- Worktop of a static-protected assembly bench, wiped clean; 200 a year. Surface 1 to 1,000 megohm.
- Datum: top face, middle of front edge; x right, y back, mm.
- Finished 1830 x 750 including 2 mm edge strips. Flat underside on a frame: M6 at x 0, ±840, y 80, 670.
- 44 ball units, body 24, 600 N. Rows y 45, 215, 385: x ±98 to ±882; y 130, 300: 0 to ±784; pitch 196. Omit (−196,130), (±294,215), (−392,300). Move (−294,45)→(−319,45), (−98,45)→(−73,45), (196,130)→(196,80), (−196,300)→(−171,300), (0,300)→(−25,300), (−98,385)→(−98,350), (98,385)→(163,385).
- Stops: (242.6,175) facing −x; (−194.6,111), (−294.6,277) +x; (67,370.6), (−100,470.6) −y. Each hangs 26 deep within ±81 x ±38; screws ±50, ±62.5. Crossbar 10x10x126, 20 forward, 18.4 down, pushes back 2,500 N; 4 adjustment forward.
- Rail screws: y 17, x 0 to ±882, pitch 98.
- Earth post (−735,17), 18 deep; bonding point 38x30x11.5 at (−735,210), its screws (−749,210), (−721,210); clip screw (−726,160).

The stops hang 26 mm deep over a flat underside, so the board is 26.6 mm: a 25 mm moisture-resistant MDF core, dissipative laminate with a conductive layer above, and a backer. It is laminated first and routed as one panel, 1826 x 746 mm, which leaves 2 mm all round for the edge strips.

Each stop gets a through cut-out of 180 x 84 mm with 8 mm corners for the cutter. Two notches, 14 mm wide, take the crossbar and leave its 4 mm of adjustment. The bar bears on 21 mm of wall at each end: 2,500 / (2 × 21 × 10) = 6 MPa.

Ball bores are 23.85 mm, 0.15 tight, so the bodies touch the conductive layer. They go right through, so dirt falls out and a worn unit can be knocked out from below. Screw pilots are 2.8 mm and stop 3.1 mm short of the underside. The frame's inserts get 8 mm pilots, 17 deep. A channel and recess, 12 mm deep, sink the earth lead and bonding point.

The part in FreeCAD (millimetres):

```python
"""Board: x and y from the brief's datum, z up from the underside; the top face is at z = 26.6."""

import FreeCAD as App
import Part
from FreeCAD import Vector
from math import cos, radians, tan

LENGTH, DEPTH = 1830, 750
CORE, FACING, BAND = 25, 0.8, 2  # dissipative laminate above, backer below, pressed on before any cut
BOARD = CORE + 2 * FACING
PANEL = (LENGTH - 2 * BAND, DEPTH - 2 * BAND)
CUTOUT, CUTOUT_R = (180, 84), 8  # under each stop
INSERT_L = 15
INSERT_PITCH, INSERT_EDGE = 840, 80
INSERTS = [(i * INSERT_PITCH, y) for i in (-1, 0, 1) for y in (INSERT_EDGE, DEPTH - INSERT_EDGE)]
INSERT_PILOT, PILOT_OVER = 8, 2
BALL_TOP = 9.5
UNIT_D = 24
SEAT_D = UNIT_D - 0.15  # tight, so that the body bears on the laminate's conductive layer; through, to drain and knock out
ROWS, FIRST_ROW, ROW_PITCH, COLUMNS, COLUMN_PITCH = 5, 45, 85, range(-9, 10), 98
LEFT_OUT = [(-2, 1), (-3, 2), (3, 2), (-4, 3)]  # (column, row) that a stop covers
MOVED = {(-3, 0): (-25, 0), (-1, 0): (25, 0), (2, 1): (0, -50), (-2, 3): (25, 0),
         (0, 3): (-25, 0), (-1, 4): (0, -35), (1, 4): (65, 0)}  # set aside to clear a stop
BALLS = [(column * COLUMN_PITCH + dx, FIRST_ROW + row * ROW_PITCH + dy)
         for row in range(ROWS) for column in COLUMNS if (column + row) % 2 and (column, row) not in LEFT_OUT
         for dx, dy in [MOVED.get((column, row), (0, 0))]]
SHEET = 2
SCREW_PILOT = 2.8
PILOT_DEPTH = 23.5
RAIL_HOLES, RAIL_PITCH, RAIL_HOLE_Y = len(COLUMNS), COLUMN_PITCH, 17  # three or more share a carrier's blow; behind the upright
RAIL_SCREWS = [(RAIL_PITCH * (i - (RAIL_HOLES - 1) / 2), RAIL_HOLE_Y) for i in range(RAIL_HOLES)]
SLOT_GRID = (100, 125)
PIVOT = Vector(-22, 0, -12.7)
TILT, SWING = 9, 7  # the nose stands 4 above the balls
ROCKER_TOP = 12
ROCKER_NOSE = 90
CHEEK = 14
BAR = 10
BAR_L = 126
BAR_ARM = 37
BAR_EDGE = App.Rotation(Vector(0, 1, 0), SWING - TILT).multVec(
    Vector(BAR_ARM, 0, ROCKER_TOP - CHEEK))  # its upper rear edge, from the pivot
BAR_AT = PIVOT + BAR_EDGE + Vector(BAR / 2, 0, -BAR / 2)
NOTCH_W = 14  # room to pack the stop forward for a smaller carrier
CARRIER, PLAY, REAR_PLAY, DATUM_X = (300, 400), 2, 1, 175
REACH = round(PIVOT.x + (ROCKER_NOSE + SHEET) / cos(radians(TILT)) - (BALL_TOP - PIVOT.z) * tan(radians(TILT)), 1)
RIGHT_Y, LEFT_Y, REAR_X = 175, (111, 277), (67, -100)
STOPS = [App.Placement(Vector(x, y, 0), App.Rotation(Vector(0, 0, 1), angle)) for x, y, angle in [
    (DATUM_X + REACH, RIGHT_Y, 180),
    *[(DATUM_X - side - PLAY - REACH, y, 0) for side, y in zip(CARRIER, LEFT_Y)],
    *[(x, SHEET + side + REAR_PLAY + REACH, -90) for side, x in zip(CARRIER, REAR_X)]]]
SLOTS = [(i * SLOT_GRID[0] / 2, j * SLOT_GRID[1] / 2) for j in (-1, 1) for i in (j, -j)]
STOP_SCREWS = [tuple(stop.multVec(Vector(x, y, 0)))[:2] for stop in STOPS for x, y in SLOTS]
SCREWS = STOP_SCREWS + RAIL_SCREWS
EARTH = (-735, RAIL_HOLE_Y)
CHANNEL_W, RECESS, RECESS_Y, RECESS_DEPTH = 12, (48, 80), 190, 12  # the channel passes over the bench frame
CLIP_ARM = 9
CLIP_Y = 160
CLIP_PILOT = 2.4
CLIP_PILOT_DEPTH = 11.5
CLIP_AT = (EARTH[0] + CLIP_ARM, CLIP_Y)
RESISTOR_Y = 210
RESISTOR_HOLES = 28
UNDER_SCREWS = [CLIP_AT, *[(EARTH[0] + i * RESISTOR_HOLES / 2, RESISTOR_Y) for i in (-1, 1)]]


def rounded_box(length, width, height, radius, x=0, y=0):
    """Box centred on (x, y), standing on z = 0, with its upright edges rounded."""
    box = Part.makeBox(length, width, height, Vector(x - length / 2, y - width / 2, 0))
    upright = [e for e in box.Edges if e.BoundBox.ZLength > height / 2]
    return box.makeFillet(radius, upright)


def stop_cutout():
    """A stop's cut-out; the thrust bar lies against the rear walls of its notches."""
    x = BAR_AT.x + (NOTCH_W - BAR) / 2
    notches = [Part.makeBox(NOTCH_W, BAR_L, BOARD, Vector(x - NOTCH_W / 2, -BAR_L / 2, 0)),
               *[Part.makeCylinder(NOTCH_W / 2, BOARD, Vector(x, i * BAR_L / 2, 0)) for i in (-1, 1)]]
    return rounded_box(*CUTOUT, BOARD, CUTOUT_R).multiFuse(notches).removeSplitter()


def holes(points, diameter, depth, z=0):
    """Upright cylinders that start at height z."""
    return [Part.makeCylinder(diameter / 2, depth, Vector(x, y, z)) for x, y in points]


board = Part.makeBox(*PANEL, BOARD, Vector(-PANEL[0] / 2, BAND, 0))
cutout = stop_cutout()
board = board.cut([cutout.transformed(stop.toMatrix()) for stop in STOPS])

channel = Part.makeBox(CHANNEL_W, RECESS_Y - EARTH[1], RECESS_DEPTH,
                       Vector(EARTH[0] - CHANNEL_W / 2, EARTH[1], 0))  # the earth hole rounds its end
recess = rounded_box(*RECESS, RECESS_DEPTH, CUTOUT_R, EARTH[0], RECESS_Y)
board = board.cut(recess.fuse(channel).removeSplitter())

board = board.cut(holes(BALLS, SEAT_D, BOARD))
board = board.cut(holes([EARTH], CHANNEL_W, BOARD))
board = board.cut(holes(SCREWS, SCREW_PILOT, PILOT_DEPTH, BOARD - PILOT_DEPTH))
board = board.cut(holes(INSERTS, INSERT_PILOT, INSERT_L + PILOT_OVER))
board = board.cut(holes(UNDER_SCREWS, CLIP_PILOT, RECESS_DEPTH + CLIP_PILOT_DEPTH))

result = board
Part.show(result)
```
